Tension springs pull two robot forearms together, and this small piece joins a spring's hook to a pin on the forearm, so that the steel hook doesn't rub as the forearm leans up to 40° to and fro, 100 times a minute. The pin is stainless, Ø4.97, and leaves a gap 4.96 mm wide between its neighbours. The hook is of 1.8 mm wire, bent to 8.2 mm inside, and must hang 12 mm from the pin's axis. It pulls with 79 N, and 109 N while the joint is taken apart. No oil is given. 600 a year.

The movement has to take place at the pin and not at the hook, so the piece must slide dry on stainless steel. Acetal does.

It is a flat link with round ends, 22 x 10 mm and 4.76 mm thick, which leaves 0.2 mm in the gap. The bore is reamed to 5.1 mm for a free fit on the pin. At 109 N the pin bears with under 5 MPa, and the narrowest section, beside the bore, sees about 4.7 MPa.

The eye lies 12 mm from the bore and is 3.2 mm wide, so the 1.8 mm wire threads in easily. Both its edges are countersunk by 0.5 mm, because the hook is curved and would cut into a sharp edge. Only 3.4 mm of material lies beyond the eye, so the hook's bend closes round the end.

Laser cutting from sheet suits 600 a year without a mould; a jig holds the links for reaming and countersinking.

The model, in build123d:

```python
"""Spring link. Swings on the pin, so that the spring's hook lies still in its eye; the eye lies toward the other tube, so that the pull keeps the forearm from rolling."""

import math
from build123d import *

LEAD_IN, DRILL_POINT = 0.5, 140
LINK_L, LINK_W, LINK_T, LINK_BORE, LINK_EYE_D = 12, 10, 4.76, 5.1, 3.2


def facing(at, normal):
    """The place of a hole or screw whose mouth looks along the normal."""
    return Plane(origin=at, z_dir=normal).location


class Turned(BasePartObject):
    """A profile of (diameter, z), turned about Z."""

    def __init__(self, *profile, mode=Mode.ADD):
        face = Face(Wire.make_polygon([(d / 2, 0, z) for d, z in profile]))
        super().__init__(Solid.revolve(face, 360, Axis.Z), mode=mode)


def point_of(d):
    return d / 2 / math.tan(math.radians(DRILL_POINT / 2))


class Bore(Turned):
    """A hole down from z = 0 with a lead-in; flat at the bottom, or left by the drill."""

    def __init__(self, d, depth, lead=LEAD_IN, drilled=False):
        mouth = [(d + 2 * lead, 0), (d, -lead)] if lead else [(d, 0)]
        super().__init__((0, 0), *mouth, (d, -depth), (0, -depth - drilled * point_of(d)), mode=Mode.SUBTRACT)


with BuildPart() as link:
    with BuildSketch():
        with Locations((LINK_L / 2, 0)):
            SlotCenterToCenter(LINK_L, LINK_W)
    extrude(amount=LINK_T)
    Hole(LINK_BORE / 2)
    with Locations((LINK_L, 0, LINK_T), facing((LINK_L, 0, 0), (0, 0, -1))):
        Bore(LINK_EYE_D, LINK_T)

result = link.part
```
